Each driven wheel of a small robot car has a gearmotor, which hangs under the deck on this part.

Measured from the output axis, at the gearbox's outer face:
- The face has a round boss of 7 mm, 1.8 mm high, on the axis, and two M3 threads, 3 mm deep, at 8.5 mm to either side.
- The deck's flat underside lies 18.5 mm above the axis. Its 3.2 mm holes are 16.5 mm inboard of the face and 8 mm to either side. The deck is 2 mm thick, and its screws must be driven from above with no nut to hold.
- The gearbox, 24.4 mm across, fills the space inboard of the face.
- A hexagonal coupler turns on the shaft from 3.25 mm outboard.
- The floor is 23.5 mm below the axis; keep 7 mm clear of it.
- Worst load at the wheel, 14 mm outboard: 11 N upward, with 9 N sideways at the floor.
- Dry indoor use; 10,000 a year.

Two faces at right angles call for a plain angle. At 10,000 a year a progressive die pierces, taps and bends it from 2 mm DC01 steel, and paint keeps off rust.

The upright leg has a 7.2 mm hole that centres on the boss, and two 3.4 mm holes for the face screws. Its 2 mm thickness stays inside the coupler's 3.25 mm. The flange runs 25 mm inboard under the deck. Its two holes are tapped M3, so the screws need no nut; 2 mm of steel gives four turns of thread.

At those holes the wheel's load bends the flange by 11 × 30.5 + 9 × 41 = 705 N mm. Across the 19 mm of steel left beside and between them that is 56 MPa, well under mild steel's yield.

The leg is 25 mm wide and ends in a half circle round the gearbox, 11 mm above the floor. The bend has a 1.5 mm inside radius.

The model, in CadQuery:

```python
"""Motor bracket. An angle whose leg lies on the gearbox face (z = 0) and whose flange lies under the deck."""

import cadquery as cq

TYRE_D = 47
AXLE_Z = TYRE_D / 2
DECK_Z = 42  # underside
BRACKET_PITCH = 16
BRACKET_ROW = 32
FACE_AT = 48.5
BRACKET_T, BRACKET_W, BRACKET_BEND_R = 2, 25, 1.5
BRACKET_FLANGE, BRACKET_CORNER_R = 25, 3
BRACKET_H = DECK_Z - AXLE_Z
FACE_SCREW_PITCH, M3_CLEAR, BRACKET_PILOT_D = 17, 3.4, 7.2
DECK_SCREW = (3, 6, 5, 2)

FACE_SCREWS = [(s * FACE_SCREW_PITCH / 2, 0) for s in (-1, 1)]
FLANGE_HOLES = [(s * BRACKET_PITCH / 2, BRACKET_ROW - FACE_AT) for s in (-1, 1)]

under = BRACKET_H - BRACKET_T

# The leg starts overlong; the outline rounds its end
bracket = (
    cq.Workplane("YZ")
    .polyline([(-BRACKET_W, 0), (under, 0), (under, -BRACKET_FLANGE), (BRACKET_H, -BRACKET_FLANGE),
               (BRACKET_H, BRACKET_T), (-BRACKET_W, BRACKET_T)])
    .close()
    .extrude(BRACKET_W / 2, both=True)
    .edges(cq.selectors.NearestToPointSelector((0, under, 0)))
    .fillet(BRACKET_BEND_R)
    .edges("|X and >Y and >Z")
    .fillet(BRACKET_BEND_R + BRACKET_T)
)

outline = (
    cq.Workplane("XY")
    .moveTo(-BRACKET_W / 2, 0)
    .threePointArc((0, -BRACKET_W / 2), (BRACKET_W / 2, 0))
    .lineTo(BRACKET_W / 2, BRACKET_H)
    .lineTo(-BRACKET_W / 2, BRACKET_H)
    .close()
    .extrude(BRACKET_FLANGE, both=True)
)
bracket = bracket.intersect(outline).faces("<Z").edges("|Y").fillet(BRACKET_CORNER_R)

pilot = cq.Workplane("XY").circle(BRACKET_PILOT_D / 2).extrude(BRACKET_T)
face_holes = cq.Workplane("XY").pushPoints(FACE_SCREWS).circle(M3_CLEAR / 2).extrude(BRACKET_T)

# Tapped M3 for the deck screws
deck_holes = (
    cq.Workplane("XZ", origin=(0, BRACKET_H, 0))
    .pushPoints(FLANGE_HOLES)
    .circle(DECK_SCREW[0] / 2)
    .extrude(BRACKET_T)
)

result = bracket.cut(pilot).cut(face_holes).cut(deck_holes)
```
